Main frame of an indoor drive unit that carries a 454 kg shelf on a central lift screw; 1,500 a year. Datum: floor under the lift axis, x aft, z up, mm.
- Two rockers swing 3° each way on 20 mm pins along y at x -140, z 55; their barrels, over the bush flanges, span |y| 40.1 to 111.9. Their buffers press up at (-218, ±126), z 84, and (131, ±215), z 98.
- Rear castors: (318, ±80), plates at z 100, four M8 on 44.5 x 76.2.
- Lift screw: seat at z 251, bore 214, eight M6 on radius 99, a 5 mm dowel at (0, -99). A floor camera looks down the axis.
- Lift gearmotor, shaft up: (-195, 77), seat at z 113, pilot 45, four M8 on a 48 square.
- Four 9 kg batteries, 166 x 125: (206, ±192) and (261, ±64), bases at z 115.
- Controller: M8 at (-266, ±47), z 152.
- Lift stops, below the screw's seat with their heads outward: M8 at (-106.5, 16.5), z 168, and (106.5, 16.5), z 241. Beside them the home switch, M12 x 1 with a 17 mm nut inside, at 183.5° from x, z 168, and a 22 mm cable hole at 225°, z 135.
- Selector switch: at the tail on y 0, z 92, reaching in to x 358.
- Shells: M6 at radius 402, 19° off the nose, z 96; radius 398.5, 20° off the tail, z 147.
- Room: |y| up to 289.

The load comes down on a ring and leaves through two pivots and two castors, with seats at many heights. One sand casting in A356 joins them without welds that would pull the seats out of line.

It parts at the underside of a 7 mm deck. Turret, pads and battery kerbs stand above; ribs and pivot lugs hang below, all drafted. Ahead of the batteries the frame narrows to a spine 266 wide, which leaves the sides to the rockers.

At rest the shelf bends the frame by 4,454 × 140 × 318/458 = 433 N m. Two side beams run from the pivots to the tray. They are about 8 wide and 52 deep with the deck, and alone would see 433,000/(2 × 8 × 52²/6) = 60 MPa; the deck between them, as their upper flange, lowers that.

Milling is kept mainly to the seats: turret top, gearmotor pad, castor pads, controller posts and lug faces. All four lugs are bored in one line for the pins. A 100 mm eye in the deck gives the camera its view.

The part in build123d (millimetres):

```python
"""Chassis."""

import functools
import math
from build123d import *

def tan(degrees):
    return math.tan(math.radians(degrees))


def polar(r, degrees):
    return r * math.cos(math.radians(degrees)), r * math.sin(math.radians(degrees))


SIDES = (-1, 1)  # left, right
LENGTH = 815
SKIRT_Z = 35
END_R, WALL, SHELL_DRAFT = LENGTH / 2, 4, 1
FRONT_SCREW_ANGLE = 19
FRONT_SCREW_Z = 96
REAR_SCREW_ANGLE = 20
REAR_SCREW_Z = 147
SIDE_SCREW_X = 116
CAST_WALL = 7
DRAFT = 1.5
INNER_Z0 = 248
INNER_BORE = 214
INNER_BOLT_R = 99
REGISTER = 3
INNER_BOLTS = [polar(INNER_BOLT_R, 90 * k + s * 25) for k in range(4) for s in SIDES]  # in pairs, so that a hex key passes the ball returns inside the lift screw
DOWEL_D = 5
DOWEL_IN = 10
INNER_DOWEL = polar(INNER_BOLT_R, 270)
LUG_TIP = 111.5
STOP_ASIDE, STOP_R, STOP_ZS, STOP_FLAT = 16.5, 106.5, (168, 241), 7
HOME_ANGLE, HOME_R, HOME_WALL, HOME_PAD = 183.5, LUG_TIP - 1.5, 11, 13  # the pad is as wide as a 17 mm socket
MODULE = 3
GEAR_TEETH = 112
PINION_TEETH = 28
PINION_ANGLE = 158.5
PINION_AT = polar(MODULE * (GEAR_TEETH + PINION_TEETH) / 2, PINION_ANGLE)
BOX_R = 42
BOX_PILOT = 45
BOX_BOLTS = 48
PIVOT_X = -140
PIVOT_Z = 55
PIN_D = 20
BELLY_Z = 36
LUG_YS = (23, 40, 112, 130)
CASTOR_X = 318
CASTOR_Y = 80
CASTOR_H = 100
CASTOR_BOSS_D = 18
CASTOR_BOSS_Z = 115
CASTOR_PLATE = (60, 92)
CASTOR_HOLES = [(a * 22.25, b * 38.1) for a in SIDES for b in SIDES]
NOSE_POST = (-218, 126)
TAIL_POST = (131, 215)
DECK_Z, RIB_Z, BEAM_Z, RIB_T = 110, 84, 58, 8
UNDER_Z = DECK_Z - CAST_WALL
SPINE_Y, TRAY_X, TRAY_Y, TRAY_R, END_SEAT_R = 133, 105, 281, 390, 402.1
NOSE_Y, CROSS_RIB_XS, CROSS_BEAM_Y, TAIL_PAD_Z, NOTCH_X, NOTCH_Y = 26, (PIVOT_X - 15, PIVOT_X + 23), 195, 98, 348, 18
LIFT_PAD_Z, FLOOR_EYE_D, TURRET_R, TURRET_TOP = 113, 100, 111, INNER_Z0 + REGISTER
CABLE_HOLE = (225, 135, 22)  # angle, height and diameter in the turret
POSTS, POST_Z, POST_D, LUG_HALF = [(-266, s * 47) for s in SIDES], 152, 22, 21
BATTERY_L = 166
BATTERY_Z = CASTOR_BOSS_Z
BATTERIES, KERB_PLAY = [(206, -192), (261, -64), (261, 64), (206, 192)], 2
STRAP_XS = (222, 258)
STRAP_SCREW_Y = 270
STRAP_SCREWS, STRAP_PAD_D, STRAP_PAD_Z = [(x, s * STRAP_SCREW_Y) for x in STRAP_XS for s in SIDES], 18, 99
SWITCHGEAR = CONTACTOR_AT, DIODE_AT = (146, 58), (146, -58)
SWITCHGEAR_EARS = 76
SWITCH_AT = (304, -172, 245)
LOOM_AT = (158, 267)
REAR_LOOM_AT = (310, 162)
LOOM_EARS = 48
DECK_CLIPS = [(128, -112, 0), (128, 112, 0), (-148, -91, 90)]  # screw, and the way the legs point
SHEET_T = 3
OUTRIGGER_X = -SIDE_SCREW_X
OUTRIGGER_SCREWS = [(OUTRIGGER_X + d, s * 112) for s in SIDES for d in (-10, 10)]
STAY_SCREWS = [(SIDE_SCREW_X, s * y) for s in SIDES for y in (238, 260)]
PANEL_SCREWS = [(378, s * 46) for s in SIDES]
STAND_SCREWS = [(SWITCH_AT[0] + 13, SWITCH_AT[1] + s * 8) for s in SIDES]
MAST_SCREWS = [(x, s * 26) for x in (-52, 52) for s in SIDES]
DECK_M5 = [*OUTRIGGER_SCREWS, *STAY_SCREWS, *PANEL_SCREWS, *MAST_SCREWS, *[(x, y + s * SWITCHGEAR_EARS / 2) for x, y in SWITCHGEAR for s in SIDES],
           *[(LOOM_AT[0] + s * LOOM_EARS / 2, LOOM_AT[1]) for s in SIDES], *[(REAR_LOOM_AT[0], REAR_LOOM_AT[1] + s * LOOM_EARS / 2) for s in SIDES], *STAND_SCREWS, *[c[:2] for c in DECK_CLIPS]]
PITCH = {3: 0.5, 4: 0.7, 5: 0.8, 6: 1, 8: 1.25, 10: 1.5, 12: 1.75}
TAP_DRILL = {3: 2.5, 4: 3.3, 5: 4.2, 6: 5, 8: 6.8, 10: 8.5, 12: 10.2}
CLEAR = {3: 3.4, 4: 4.5, 5: 5.5, 6: 6.6, 8: 9, 10: 11}
UNDER = (Align.CENTER, Align.CENTER, Align.MAX)


def tapered(outline, z0, z1, edge=0.0, draft=DRAFT):
    """The outline drawn from z0 to z1, narrowing by the draft, with its far edges rounded."""
    with BuildPart() as body:
        with BuildSketch(Plane.XY.offset(z0)):
            add(outline)
        extrude(amount=abs(z1 - z0), taper=draft)
        if edge:
            fillet(body.edges().group_by(Axis.Z)[-1], edge)
    return body.part if z1 > z0 else body.part.mirror(Plane.XY.offset(z0))


def discs(d, places=((0, 0),)):
    with BuildSketch() as outline:
        with Locations(*places):
            Circle(d / 2)
    return outline.sketch


def strips(*corners, r=3):
    """Rounded rectangles, each x0, x1, y0, y1."""
    with BuildSketch() as outline:
        for x0, x1, y0, y1 in corners:
            with Locations(((x0 + x1) / 2, (y0 + y1) / 2)):
                RectangleRounded(abs(x1 - x0), abs(y1 - y0), r)
    return outline.sketch


def both_sides(*corners):
    return [(x0, x1, s * y0, s * y1) for x0, x1, y0, y1 in corners for s in SIDES]


def rounded(points, r):
    with BuildSketch() as outline:
        Polygon(*points, align=None)
        fillet(outline.vertices(), r)
    return outline.sketch


@functools.cache
def tapped(d, depth):
    """A blind thread below z = 0, with the tap drill's run-on."""
    with BuildPart() as hole:
        with Locations((0, 0, 2)):
            Cylinder(d / 2, depth + 2, align=UNDER)
        Cylinder(TAP_DRILL[d] / 2, depth + 2 * PITCH[d], align=UNDER)
    return hole.part


def rods(d, z0, z1, places=((0, 0),)):
    with BuildPart() as bars:
        extrude(Plane.XY.offset(z0) * discs(d, places), amount=z1 - z0)
    return bars.part


def square(pitch):
    return [(a * pitch / 2, b * pitch / 2) for a in SIDES for b in SIDES]


def wall_in(z):
    """How far the drafted walls have leant in at height z."""
    return (z - SKIRT_Z) * tan(SHELL_DRAFT)


def facing(angle, z, r=0.0, rise=0.0):
    """A plane at radius r whose normal points outward at that angle about the lift axis, and up by rise; its y is up."""
    (x, y), (flat, up) = polar(1, angle), polar(1, rise)
    return Plane((r * x, r * y, z), x_dir=(-y, x, 0), z_dir=(x * flat, y * flat, up))


def end_seat(angle, z):
    return facing(angle, z, END_R - wall_in(z), SHELL_DRAFT)


FRONT_SEATS = [end_seat(180 - s * FRONT_SCREW_ANGLE, FRONT_SCREW_Z) for s in SIDES]
REAR_SEATS = [end_seat(s * REAR_SCREW_ANGLE, REAR_SCREW_Z) for s in SIDES]
REAR_CASTORS = [(CASTOR_X, s * CASTOR_Y) for s in SIDES]
LIFT_BOLTS = [(PINION_AT[0] + x, PINION_AT[1] + y) for x, y in square(BOX_BOLTS)]
STOP_SEATS = [Plane((s * STOP_R, STOP_ASIDE, z), z_dir=(s, 0, 0)) for s, z in zip(SIDES, STOP_ZS)]
HOME_SEAT = facing(HOME_ANGLE, STOP_ZS[0], HOME_R, -1)  # square to the drafted pad under its nut
HOME_PAD_R = HOME_R - HOME_WALL - (STOP_ZS[0] - DECK_Z) * tan(1)
REAR_POST_R = END_R - wall_in(UNDER_Z) - WALL - SHEET_T


def castor_seats(places, more):
    w, h = (v / 2 + more for v in CASTOR_PLATE)
    return strips(*[(x - w, x + w, y - h, y + h) for x, y in places], r=8 + more)


def castor_bolts(places):
    return [(x + u, y + v) for x, y in places for u, v in CASTOR_HOLES]


def chassis_outline():
    """Bumper bow, nose, spine and battery tray, which is notched for the selector."""
    half = [(-373, 85), (-383, 118), (-373, 146), (-359, 146), (-359, NOSE_Y), (-280, NOSE_Y), (-280, 54), (-224, SPINE_Y), (TRAY_X, SPINE_Y), (TRAY_X, TRAY_Y),
            (END_R, TRAY_Y), (END_R, NOTCH_Y), (NOTCH_X, NOTCH_Y)]
    with BuildSketch() as outline:
        Polygon(*[(x, -y) for x, y in half], *half[::-1], align=None)
        with BuildSketch(mode=Mode.SUBTRACT):
            Rectangle(LENGTH, LENGTH, align=(Align.MIN, Align.CENTER))
            Circle(TRAY_R, mode=Mode.SUBTRACT)
        fillet(outline.vertices().filter_by(lambda v: abs(v.Y) > 1), 7)
    return outline.sketch


def chassis_pockets():
    """The bays between the ribs under the deck."""
    edge, rim, nose, (first, second) = SPINE_Y - RIB_T, TRAY_Y - CAST_WALL, NOSE_Y - RIB_T, CROSS_RIB_XS
    paired = [[(TRAY_X + RIB_T, SPINE_Y), (230, SPINE_Y), (230, rim), (TRAY_X + RIB_T, rim)],
              [(238, 158), (346, 158), (318, 210), (265, rim), (238, rim)],
              [(238, 4), (NOTCH_X - RIB_T, 4), (NOTCH_X - RIB_T, NOTCH_Y + RIB_T), (377, NOTCH_Y + RIB_T), (373, 70), (366, 105), (349, 150), (238, 150)]]
    middle = [[(-272, -51), (-220, -edge), (first - 5, -edge), (first - 5, edge), (-220, edge), (-272, 51)]]
    with BuildSketch() as bays:
        for points in middle + paired + [[(x, -y) for x, y in p[::-1]] for p in paired]:
            add(rounded(points, 6))
        add(strips((-358, -280, -nose, nose), (first + 5, second - 4, -edge, edge), (second + 4, TRAY_X, -edge, edge), (TRAY_X + RIB_T, 230, -edge, edge), r=6))
    return bays.sketch


def chassis_casting():
    """Parted at the deck's underside: ribs and pivot lugs hang below it, turret, pads and kerbs stand on it."""
    with BuildPart() as chassis:
        add(tapered(chassis_outline(), UNDER_Z, DECK_Z))
        add(tapered(chassis_outline(), UNDER_Z, RIB_Z))
        add(tapered(chassis_pockets(), RIB_Z, UNDER_Z, 3), mode=Mode.SUBTRACT)
        with Locations([Rot(0, 0, 180 + s * FRONT_SCREW_ANGLE) for s in SIDES]):  # bosses and posts for the shells' end screws
            add([tapered(strips((END_SEAT_R - 21, END_SEAT_R, -10, 10)), UNDER_Z, z) for z in (DECK_Z, RIB_Z)])
        with Locations([Rot(0, 0, s * REAR_SCREW_ANGLE) for s in SIDES]):
            add([tapered(strips((REAR_POST_R - 22, REAR_POST_R, -8.5, 8.5)), UNDER_Z, z, draft=SHELL_DRAFT) for z in (REAR_SCREW_Z + 9, RIB_Z)])
        for side in SIDES:  # pads for the rockers' buffers, and the beams that carry them
            add([tapered(discs(d, [(x, side * y)]), UNDER_Z, z) for (x, y), d, z in ((NOSE_POST, 34, DECK_Z), (NOSE_POST, 34, RIB_Z), (TAIL_POST, 40, TAIL_PAD_Z))])
        add(tapered(strips(*both_sides((NOSE_POST[0], PIVOT_X, LUG_YS[2] - 2, SPINE_Y - 1))), UNDER_Z, RIB_Z))
        add(tapered(strips((TRAY_X + 0.5, TRAY_X + RIB_T + 1.5, -CROSS_BEAM_Y, CROSS_BEAM_Y)), UNDER_Z, BEAM_Z + 3, 2, 1))
        add(tapered(strips(*both_sides((PIVOT_X, 236, SPINE_Y - RIB_T - 1.5, SPINE_Y - 0.5))), UNDER_Z, BEAM_Z, 2, 1))  # side beams
        add(tapered(strips(*both_sides((PIVOT_X - LUG_HALF, PIVOT_X + LUG_HALF, LUG_YS[0] - 3, LUG_YS[1] + 3), (PIVOT_X - LUG_HALF, PIVOT_X + LUG_HALF, LUG_YS[2] - 3, SPINE_Y - 0.5)), r=4), UNDER_Z, BELLY_Z, draft=1))
        add(tapered(castor_seats(REAR_CASTORS, 1), UNDER_Z, CASTOR_H - 2))
        add(tapered(discs(STRAP_PAD_D, STRAP_SCREWS), UNDER_Z, STRAP_PAD_Z))
        add(tapered(discs(2 * TURRET_R), DECK_Z, TURRET_TOP + 2, draft=1) - tapered(discs(2 * TURRET_R - 18), TURRET_TOP + 2, DECK_Z, draft=1))
        add(tapered(discs(21, [*INNER_BOLTS, *[(s * (INNER_BOLT_R - 2), STOP_ASIDE) for s in SIDES], INNER_DOWEL]), DECK_Z, TURRET_TOP + 2, draft=1))
        fillet(chassis.edges().filter_by(GeomType.CIRCLE).filter_by(lambda e: abs(e.radius - TURRET_R) < 0.01), 4)
        add(tapered(strips((HOME_PAD_R, HOME_PAD_R + RIB_T, -HOME_PAD, HOME_PAD), r=2), DECK_Z, STOP_ZS[0] + HOME_PAD, draft=1), rotation=(0, 0, HOME_ANGLE))
        add([tapered(discs(d, places), DECK_Z, z) for d, places, z in ((2 * BOX_R, [PINION_AT], LIFT_PAD_Z + 2), (POST_D, POSTS, POST_Z + 2), (CASTOR_BOSS_D, castor_bolts(REAR_CASTORS), CASTOR_BOSS_Z))])
        with Locations(BATTERIES):  # two rails and two kerbs for each battery
            add([tapered(strips(*both_sides((-70, 70, 42, 50))), DECK_Z, BATTERY_Z),
                 tapered(strips(*[(s * (BATTERY_L / 2 + KERB_PLAY), s * (BATTERY_L / 2 + KERB_PLAY + CAST_WALL), -12, 12) for s in SIDES]), DECK_Z, BATTERY_Z + 8, 2)])
        add(tapered(discs(FLOOR_EYE_D), DECK_Z, UNDER_Z), mode=Mode.SUBTRACT)
        add(tapered(discs(BOX_PILOT - 5, [PINION_AT]), LIFT_PAD_Z + 2, UNDER_Z), mode=Mode.SUBTRACT)
    return chassis.part


END_THREADS = [p.offset(-WALL) for p in FRONT_SEATS] + [p.offset(-WALL - SHEET_T) for p in REAR_SEATS]
LUG_FACE_Z = PIVOT_Z + 22  # the pivot lugs are milled to width up to here
GATE_Y, GATE_L = SPINE_Y - 0.4, 90  # the flat where the runner is milled off

with BuildPart() as chassis:
    add(chassis_casting())
    for d, places, z in ((2 * TURRET_R, [(0, 0)], TURRET_TOP), (2 * BOX_R + 1, [PINION_AT], LIFT_PAD_Z), (POST_D + 2, POSTS, POST_Z)):
        extrude(Plane.XY.offset(z) * discs(d, places), amount=3, mode=Mode.SUBTRACT)
    extrude(Plane.XY.offset(CASTOR_H) * castor_seats(REAR_CASTORS, 2), amount=-3, mode=Mode.SUBTRACT)
    extrude(Plane.XY.offset(INNER_Z0 - 0.5) * (discs(2 * TURRET_R) - discs(INNER_BORE - 0.1)), amount=5, mode=Mode.SUBTRACT)
    with BuildSketch(Plane.XY.offset(LUG_FACE_Z)):
        with Locations([(PIVOT_X, s * (y + way * 10)) for s in SIDES for y, way in zip(LUG_YS, SIDES * 2)]):
            SlotCenterToCenter(44, 20)
    extrude(amount=-LUG_FACE_Z, mode=Mode.SUBTRACT)
    with BuildSketch(Plane((0, GATE_Y + 10, DECK_Z + 1))):
        SlotCenterToCenter(GATE_L, 20)
    extrude(amount=-DECK_Z, mode=Mode.SUBTRACT)
    with Locations((PIVOT_X, 0, PIVOT_Z)):
        Cylinder(PIN_D / 2, 2 * SPINE_Y, rotation=(90, 0, 0), mode=Mode.SUBTRACT)
    with Locations((*PINION_AT, DECK_Z)):
        Hole(BOX_PILOT / 2, 10)
    with Locations([Pos(x, y, UNDER_Z) * Rot(180, 0, 0) for x, y in LIFT_BOLTS]):
        CounterBoreHole(CLEAR[8] / 2, 7, 0.5, 15)
    with Locations([(x, y, DECK_Z) for x, y in DECK_M5]):
        add(tapped(5, CAST_WALL + 2), mode=Mode.SUBTRACT)
    with Locations([(x, y, DECK_Z) for x, y in castor_bolts(REAR_CASTORS)]):
        Hole(4, 15)
    add(rods(DOWEL_D, TURRET_TOP - DOWEL_IN, TURRET_TOP, [INNER_DOWEL]), mode=Mode.SUBTRACT)
    with Locations(*[(x, y, TURRET_TOP) for x, y in INNER_BOLTS], *[(x, y, DECK_Z) for x, y in STRAP_SCREWS], *END_THREADS):
        add(tapped(6, 14), mode=Mode.SUBTRACT)
    with Locations([(x, y, POST_Z) for x, y in POSTS]):
        add(tapped(8, 16), mode=Mode.SUBTRACT)
    with Locations(STOP_SEATS):
        Hole(4, 25)
    for side, z in zip(SIDES, STOP_ZS):
        with BuildSketch(Plane((side * (STOP_R + 10), STOP_ASIDE + STOP_FLAT, z - STOP_FLAT))):
            SlotCenterToCenter(4 * STOP_FLAT, 20, rotation=90)
        extrude(amount=TURRET_TOP, mode=Mode.SUBTRACT)
    with Locations(HOME_SEAT):
        Hole(6, 15)
    with Locations(facing(*CABLE_HOLE[:2], TURRET_R)):
        Hole(CABLE_HOLE[2] / 2, 20)

result = chassis.part
```
